- Pressure shell of an upright helium pump. It holds motor stator and bearing frame on one axis; the rotor's air gap is only 0.5 mm.
- Datum: pump axis and the stator's lower face; z up, in mm.
- Stator: 170.09 in diameter, z 0 to 105, gripped without play.
- Iron bearing frame: 170.09 in diameter, z 219 to 244, shoulder at 218. Four steel plugs, 12 in diameter, sit in its rim at z 230 for welding, 90° apart, the first 45° from the gas boss.
- Caps: skirts 171.7 in diameter, rims at z −10 and 269, joined gas-tight.
- Fittings on the lower cap reach up to z −45; a welding torch must pass above them.
- At z 154: a gas boss with an 18.95 spigot and, 90° clockwise from it as seen from above, a terminal collar of 46.
- Inside: helium and oil, about 70 °C, 29.6 bar at most.
- 2,000 a year.

The shell must hold 29.6 bar and keep stator and frame in line. I roll it from 4.76 mm S235 plate, weld the seam and bore it to 170 mm from both ends. That leaves 3.9 mm: 2.96 × 170 / 7.8 = 65 MPa. Where the caps lap in, 2.9 mm remain, or 88 MPa if that strip stood alone.

Between the two bores a band keeps its full wall. Its edges stop stator and frame at their heights, and both ports lie in it.

The seats are 0.09 mm smaller than their parts, so the heated shell shrinks on to them. Welding on boss and collar would distort the seats. They are therefore ground afterwards, both in one holding, which protects the air gap.

Iron welds badly, so four 8 mm holes lie over the frame's steel plugs and are filled with weld. The shell is 296 mm long. Its lower seam comes 27 mm above the cap's fittings, which lets the torch pass.

The model, in build123d:

```python
"""Pump shell. Bored from both ends, with a step for each cap; the band between stops stator and bearing frame. Each weld hole lies over a wider plug of the frame.
z = 0 is the shell's lower end, 18 mm below the stator's lower face. PUMP_SHELL_Z, DISCHARGE_Z, STACK_Z, RIM_Z and PLUG_Z count from the bottom of the lower cap."""

from math import radians, sin, tan
from build123d import *

PUMP_R = 88.9
PUMP_BORE = 170
PUMP_T = 4.76
PUMP_H = 433
CAP_SEAT = 172
PUMP_SHELL_Z = (90, 386)
BOTTOM_CAP_H = 98
TOP_CAP_H = 56
DISCHARGE_Z = 262
COLLAR_SPIGOT = 46
STACK_Z = (108, 213)
RIM_Z = 326
PLUG_Z = 338
PLUG_HOLE = 8
SLIP = 0.1  # in sockets and laps that are brazed or welded
SPIGOT_HOLE = 19.05
X, Y, Z = Vector(1, 0, 0), Vector(0, 1, 0), Vector(0, 0, 1)
LOW = (Align.CENTER, Align.CENTER, Align.MIN)


def at(point, axis=Z, across=None):
    """A place whose z points along axis."""
    return Plane(point, across or (Y if abs(axis.X) > 0.5 else X), axis).location


def up(height):
    return Pos(0, 0, height)


FRAME_PLUGS = [Rot(0, 0, turn) * at((PUMP_BORE / 2, 0, PLUG_Z), X) for turn in range(45, 360, 90)]


def rounded_line(points, radii, closed=False):
    """Lines through the points, with an arc of the given radius at each corner."""
    spans = []
    for k, (b, radius) in enumerate(zip(points, radii)):
        if not radius:
            spans.append((b, None, b))
            continue
        u, v = (points[k - 1] - b).normalized(), (points[(k + 1) % len(points)] - b).normalized()
        half = radians(u.get_angle(v)) / 2
        spans.append((b + u * (radius / tan(half)), b + (u + v).normalized() * (radius / sin(half) - radius), b + v * (radius / tan(half))))
    edges = []
    for span, following in zip(spans, spans[1:] + spans[:closed]):
        if span[1] is not None:
            edges.append(Edge.make_three_point_arc(*span))
        edges.append(Edge.make_line(span[2], following[0]))
    return Wire(edges)


def outline(points):
    """A sketch from its corners, (u, v) or (u, v, radius)."""
    return Face(rounded_line([Vector(*p[:2]) for p in points], [p[2] if len(p) > 2 else 0 for p in points], closed=True))


def turned(profile, mode=Mode.ADD):
    """Revolves corners (diameter, z) or (diameter, z, radius) about z."""
    revolve(Plane.XZ * outline([(p[0] / 2, *p[1:]) for p in profile]), Axis.Z, mode=mode)


def rods(d, places, z0, z1, mode=Mode.ADD):
    """A cylinder at each place, from z0 to z1 along the place's own z."""
    with Locations(*places), Locations(up(z0)):
        Cylinder(d / 2, z1 - z0, align=LOW, mode=mode)


def drill(d, places, z0=-5, z1=5):
    rods(d, places, z0, z1, Mode.SUBTRACT)


SHELL_L, STATOR_STOP, FRAME_STOP, PORT_Z = (z - PUMP_SHELL_Z[0] for z in (PUMP_SHELL_Z[1], STACK_Z[1], RIM_Z, DISCHARGE_Z))
CAP_STOPS = [z - PUMP_SHELL_Z[0] for z in (BOTTOM_CAP_H, PUMP_H - TOP_CAP_H)]
SHELL_SEATS = [[(CAP_SEAT + 1, mouth), (CAP_SEAT, mouth + lead), (CAP_SEAT, cap), (PUMP_BORE + 0.4, cap), (PUMP_BORE, cap + lead), (PUMP_BORE, stop), (2 * (PUMP_R - PUMP_T), stop)]
               for mouth, lead, cap, stop in zip((0, SHELL_L), (1, -1), CAP_STOPS, (STATOR_STOP, FRAME_STOP))]
SHELL_PORTS = [(X, SPIGOT_HOLE), (-Y, COLLAR_SPIGOT + 2 * SLIP)]
PLUG_HOLES = [up(-PUMP_SHELL_Z[0]) * plug * up(PUMP_R - PUMP_BORE / 2) for plug in FRAME_PLUGS]

with BuildPart() as shell:
    turned([(2 * PUMP_R, SHELL_L), (2 * PUMP_R, 0), *SHELL_SEATS[0], *SHELL_SEATS[1][::-1]])
    for way, d in SHELL_PORTS:
        drill(d, [at((0, 0, PORT_Z), way)], 0, PUMP_R + 1)
    drill(PLUG_HOLE, PLUG_HOLES, -2 * PUMP_T, 1)

result = shell.part
```
